Design the removable lid over the front of a cart's cabinet. A service fitter takes it off to reach the control box below.

The datum is the column's axis; the front is at negative y.
- The cabinet's walls end level. Outside, it is 550 mm wide, its front is at y = -707, and its front corners have a radius of 40.
- M4 threads lie flush with the walls' top, at x = ±258, y = -560 and -210, and at x = 0, y = -690.
- The fixed rear cover begins at y = -158. A gutter under its edge catches what runs through the seam.
- A bought handle has two M6 inserts 117 mm apart along x and is centred at x = 0, y = -675.
- A spare cable hole takes a blind 25 mm grommet at x = -165, y = -203.

Nothing is stored on it, but coolant drips on it. The yearly need is 250.

The walls end level and the gutter belongs to the neighbouring cover, so a flat sheet will do, with no bends. It is 1.9 mm S235, laser cut and powder coated.

The lid is 552 mm wide and begins at y = -708: it stands 1 mm over the walls at the sides and the front, so most drips run off outside. That is too little for a true drip edge, and the joint has no seal: some coolant can creep in over the walls' top. It then runs down their inside, 48 mm clear of the control box. Where the welded parts with the threads lie under the sheet, it can creep on to their inner edge and drip from there, still 24 mm clear of the box. Its front corners have a radius of 41 to match. The rear edge stops at y = -162, which leaves a 4 mm seam over the gutter, and the lid lifts off without touching the rear cover.

The five screw holes are 5.5 mm for M4. That gives 0.75 mm of play each way, for threads that sit in welded parts. The handle's two holes are 6.6 mm, and its screws come from below. The grommet's hole is 25 mm.

The part in CadQuery (millimetres):

```python
"""Lid."""

import cadquery as cq

SHELL_T = 1.9
CAB_W = 550
CAB_FRONT = -707
CAB_SEAM = -160
CAB_R = 40
CAB_TOP = 733
SEAM_GAP = 4
CAB_IN = CAB_W / 2 - SHELL_T
SHELL_HOLE = 5.5
TOP_SCREW_IN = 15
LID_SCREW_Y = (-560, -210)
LID_PORT = (-165, -203)
LID_PORT_D = 25
HANDLE_HOLES = 117
LID_HANDLE_Y = -675
METRIC = {1.6: (0.35, 1.8, 1.5, 3), 2: (0.4, 2.4, 1.5, 3.8), 2.5: (0.45, 2.9, 2, 4.5), 3: (0.5, 3.4, 2.5, 5.5), 4: (0.7, 4.5, 3, 7), 5: (0.8, 5.5, 4, 8.5), 6: (1, 6.6, 5, 10), 8: (1.25, 9, 6, 13), 10: (1.5, 11, 8, 16), 12: (1.75, 13.5, 10, 18)}


def clear(m):
    return METRIC[m][1]


def top_screws(*ys):
    return [(side * (CAB_IN - TOP_SCREW_IN), y) for y in ys for side in (1, -1)]


LID_SCREWS = [*top_screws(*LID_SCREW_Y), (0, CAB_FRONT + SHELL_T + TOP_SCREW_IN)]


def handle_screws():
    return [(x, LID_HANDLE_Y) for x in (-HANDLE_HOLES / 2, HANDLE_HOLES / 2)]


t, half = SHELL_T, CAB_W / 2 + 1
front, back = CAB_FRONT - 1, CAB_SEAM - SEAM_GAP / 2

lid = (
    cq.Workplane("XY", origin=(0, front, CAB_TOP))
    .box(2 * half, back - front, t, centered=(True, False, False))
    .edges("|Z and <Y")
    .fillet(CAB_R + 1)
    .edges("|Z and >Y")
    .fillet(2)
    .faces(">Z")
    .workplane(origin=(0, 0, 0))
    .pushPoints(LID_SCREWS)
    .hole(SHELL_HOLE)
    .pushPoints([LID_PORT])
    .hole(LID_PORT_D)
    .pushPoints(handle_screws())
    .hole(clear(6))
)

result = lid
```
